- On top of a robot's forearm, customers plug in devices of their own. This part holds the outlets and closes the opening.
- It must carry two bulkhead fittings for 4 mm air tube (thread M9, 11 mm hexagon), one M12 socket with a flat 0.8 mm deep on its thread, and an M12 blanking plug (head 19 mm) as a spare place.
- Datum: the middle of the opening. The seat is a flat recess of 57 × 117 mm with 6 mm corners. Toward the wrist (-y) the forearm's rounded top falls below it, so the seat narrows to about 40 mm at that end. The window in it is 44 × 92 mm, with four M3 threads at ±20 and ±52 mm.
- The fittings' nuts, up to 14 mm across flats, are run on from behind and have to pass the window.
- Plugs are pushed and pulled by hand; the socket must not turn when its collar is tightened.
- Oil mist and daily wiping, in full view. The plate is bedded on sealant.
- Number: 150 a year.

A flat sheet does this job, so I laser-cut it from 2 mm DC01 and paint it like the arm. At that thickness hands do not flex it over a 44 mm window, and all nuts reach through.

It measures 56 × 116 mm with 5.5 mm corners, which leaves 0.5 mm all round in the recess for paint and play. From about the middle to the wrist end its two long edges reach past the seat, and the gap under them grows to about 2 mm at the corners. The sealant must fill that gap and be smoothed off at the edge, or oil and the wiping cloth catch there. Four 3.4 mm holes take the screws.

The two air fittings and the socket stand in one row, 10 mm to the left of the middle, with the air fittings 17 mm apart so that fingers can press their collars. The spare place lies 12 mm to the right, where the 19 mm head of its plug clears the socket. All nuts stay inside the window.

The socket's hole has a flat that matches its thread, so it cannot turn. The others are round, 0.2 mm over their threads.

CAD program (CadQuery, mm):

```python
"""Outlet plate."""

import math
import cadquery as cq

CLEAR = {2: 2.4, 3: 3.4, 4: 4.5, 5: 5.5, 6: 6.6, 10: 11}  # clearance holes
USER_M = 12
AIR_M = 9
SOCKET_FLAT = 0.8
OUTLET = (56, 116)
OUTLET_T = 2
OUTLET_TAPS = [(x, y) for x in (-20, 20) for y in (-52, 52)]
OUTLET_AIR, OUTLET_SOCKET, OUTLET_BLANK = [(-10, 24), (-10, 7)], (-10, -20), (12, -16)


def socket_hole(at, d, thick):
    """With a flat on +x."""
    r = d / 2 + 0.1
    flat = d / 2 - SOCKET_FLAT + 0.1
    y = math.sqrt(r**2 - flat**2)
    return (
        cq.Workplane("XY")
        .center(*at)
        .moveTo(flat, -y)
        .threePointArc((-r, 0), (flat, y))
        .close()
        .extrude(thick)
    )


OUTLET_HOLES = [(OUTLET_AIR, AIR_M + 0.2), ([OUTLET_BLANK], USER_M + 0.2), (OUTLET_TAPS, CLEAR[3])]

plate = cq.Workplane("XY").rect(*OUTLET).extrude(OUTLET_T).edges("|Z").fillet(5.5)
for points, d in OUTLET_HOLES:
    plate = plate.faces(">Z").workplane(origin=(0, 0, 0)).pushPoints(points).hole(d)
plate = plate.cut(socket_hole(OUTLET_SOCKET, USER_M, OUTLET_T))

result = plate
```
